Third mesh of a servo gear train: this pinion takes the torque of a hat-shaped wheel and drives the next one. Sizes in mm, heights from the lower bush's thrust face.

- Bronze bushes, 2.51 bore and 2.4 long: one below height 0, one above height 7.1.
- The hat's top, 2.3 thick, sits at height 0 to 2.3 and must be driven without slip; its hole is free to follow. Its teeth hang lower, around height -2.9, and take 39 N.
- Driven wheel: hardened steel, 41 teeth, module 0.5, 20°, profile shift -0.4, 13 away, height 4.2 to 6.8.
- At stall: 0.41 N m, 134 N at the driven wheel.
- About 490 rpm, greased; end play 0.3.
- 20,000 pieces a year.

The hat's teeth pull below the lower bush and would tilt a gear on a short pin. So teeth and arbor are one piece, with journals about 9 mm apart.

At stall the flanks see 474 √(134 / (2.6 x 5.5) x 1.27) = 1,630 MPa. That calls for 16MnCr5, case-hardened to 58 HRC. Hardening moves the metal a little, so journals and stub are ground afterwards.

There are 11 teeth with +0.4 shift, over 6.8 mm. The lowest 2.3 mm is turned down to 6 mm across and presses into a toothed hole in the hat. The journals are 2.49 mm, 0.02 under the bushes' bore. The upper bush takes about 110 N, which bends the journal at its root to 110 x 1.4 / 1.52, or about 100 MPa. The whole piece is 11.5 mm long, with 0.3 mm more on the upper journal for the end play.

CAD program (build123d, mm):

```python
"""Second pinion. Cut on its own arbor, which runs in a bush at each end.

The origin lies at the lower journal's end; the lower bush's thrust face, the brief's height 0, is at z = 2.2.
"""

import math
from build123d import *

MESH_1, MESH_2, MESH_3, MESH_4 = (0.4, 11, 54), (0.4, 12, 53), (0.5, 11, 41), (0.7, 12, 34)
SHIFT, PRESSURE_ANGLE = 0.4, 20  # pinions +, wheels -
BACKLASH, FAST_BACKLASH = 0.014, 0.055  # off each gear; more off the first two wheels, which turn fast
KEYED_PRESS = 0.04
EDGE, CHAMFER = 0.15, 0.3  # broken edge; lead-in
FLOAT, GEAR_GAP = 0.3, 0.4  # end play of each gear and of the output; room between wheels that overlap
FIRST_Z, FIRST_WHEEL_T, SECOND_WHEEL_T, THIRD_FACE, THIRD_WHEEL_T = 34.7, 1.2, 2.4, 5.5, 2.6
SECOND_Z = FIRST_Z + FIRST_WHEEL_T + GEAR_GAP
THIRD_Z = SECOND_Z + SECOND_WHEEL_T + GEAR_GAP
GEAR_TOP = THIRD_Z + THIRD_FACE + THIRD_WHEEL_T
HAT_H = 6.4
HAT_TOP = 2.3
SECOND_PINION_Z = SECOND_Z + HAT_H - HAT_TOP
ARBOR_D, ARBOR_L = 2.49, 2.2  # the second pinion's two ground journals
STUB_2 = 6


def polar(r, angle, x=0):
    return (x + r * math.cos(math.radians(angle)), r * math.sin(math.radians(angle)))


def section(points):
    """A half section in radius and height, to revolve; or a side view in x and z."""
    with BuildSketch(Plane.XZ) as side:
        Polygon(*points, align=None)
    return side.sketch


def plain_bore(d, length, edge=EDGE):
    """The inside of a turned section, from top to bottom, with both mouths broken."""
    return [(d / 2 + edge, length), (d / 2, length - edge), (d / 2, edge), (d / 2 + edge, 0)]


class Gear:
    """An involute spur gear with a tooth on +x."""

    def __init__(self, module, teeth, shift, backlash=BACKLASH):
        self.module, self.teeth, self.shift, self.backlash = module, teeth, shift, backlash
        self.pitch = module * teeth / 2
        self.base = self.pitch * math.cos(math.radians(PRESSURE_ANGLE))
        self.tip = self.pitch + module * (1 + shift)
        self.root = self.pitch - module * (1.25 - shift)

    def half(self, r):
        """Half the angle that a tooth spans at radius r."""
        pressure, there = math.radians(PRESSURE_ANGLE), math.acos(min(1, self.base / r))
        thickness = self.module * (math.pi / 2 + 2 * self.shift * math.tan(pressure)) - self.backlash
        return math.degrees(thickness / (2 * self.pitch) + math.tan(pressure) - pressure - math.tan(there) + there)

    def sketch(self):
        foot, top, step = max(self.base, self.root + 0.35 * self.module), self.tip + 0.05 * self.module, 360 / self.teeth
        with BuildSketch() as plan:
            with BuildLine():
                for a in (k * step for k in range(self.teeth)):
                    for side in (-1, 1):
                        ThreePointArc(*[polar(r, a + side * self.half(r)) for r in (foot, (foot + top) / 2, top)])
                    Line(polar(top, a - self.half(top)), polar(top, a + self.half(top)))
                    ThreePointArc(polar(foot, a + self.half(foot)), polar(self.root, a + step / 2), polar(foot, a + step - self.half(foot)))
            make_face()
        return plan.sketch

    def socket(self, stub_d):
        """Corners of the broached hole that grips this pinion's stub."""
        low, high = self.root + 0.55 * self.module, (stub_d - KEYED_PRESS) / 2
        flank = [(r, self.half(r)) for r in (low, high)]
        tooth = [(r, -a) for r, a in flank] + [(high, 0)] + flank[::-1]
        return [polar(r, k * 360 / self.teeth + a) for k in range(self.teeth) for r, a in tooth]


(MOTOR_PINION, FIRST_WHEEL), (FIRST_PINION, SECOND_WHEEL), (SECOND_PINION, THIRD_WHEEL), (THIRD_PINION, OUTPUT_WHEEL) = [
    (Gear(m, pinion, SHIFT), Gear(m, wheel, -SHIFT, backlash))
    for (m, pinion, wheel), backlash in ((MESH_1, FAST_BACKLASH), (MESH_2, FAST_BACKLASH), (MESH_3, BACKLASH), (MESH_4, BACKLASH))]


def pinion_outside(gear, length, stub_d=0, stub_l=0, stub_up=False):
    """A pinion's blank from bottom to top, with its stub at one end."""
    stub = [(stub_d / 2 - EDGE, 0), (stub_d / 2, EDGE), (stub_d / 2, stub_l), (gear.tip, stub_l)] if stub_d else [(gear.tip - EDGE, 0), (gear.tip, EDGE)]
    points = stub + [(gear.tip, length - EDGE), (gear.tip - EDGE, length)]
    return [(r, length - z) for r, z in points[::-1]] if stub_up else points


SECOND_PINION_L = GEAR_TOP - SECOND_PINION_Z
ARBOR_TOP = 2 * ARBOR_L + SECOND_PINION_L + FLOAT
SECOND_PINION_BLANK = [(ARBOR_D / 2 - CHAMFER, 0), (ARBOR_D / 2, CHAMFER), (ARBOR_D / 2, ARBOR_L),
                       *[(r, ARBOR_L + z) for r, z in pinion_outside(SECOND_PINION, SECOND_PINION_L, STUB_2, HAT_TOP)],
                       (ARBOR_D / 2, ARBOR_L + SECOND_PINION_L), (ARBOR_D / 2, ARBOR_TOP - CHAMFER), (ARBOR_D / 2 - CHAMFER, ARBOR_TOP)]
gear = SECOND_PINION
blank = SECOND_PINION_BLANK
bore = 0

length = blank[-1][1]
with BuildPart() as part:
    revolve(section(blank + (plain_bore(bore, length) if bore else [(0, length), (0, 0)])), Axis.Z)
    extrude(gear.sketch(), length, mode=Mode.INTERSECT)

result = part.part
```
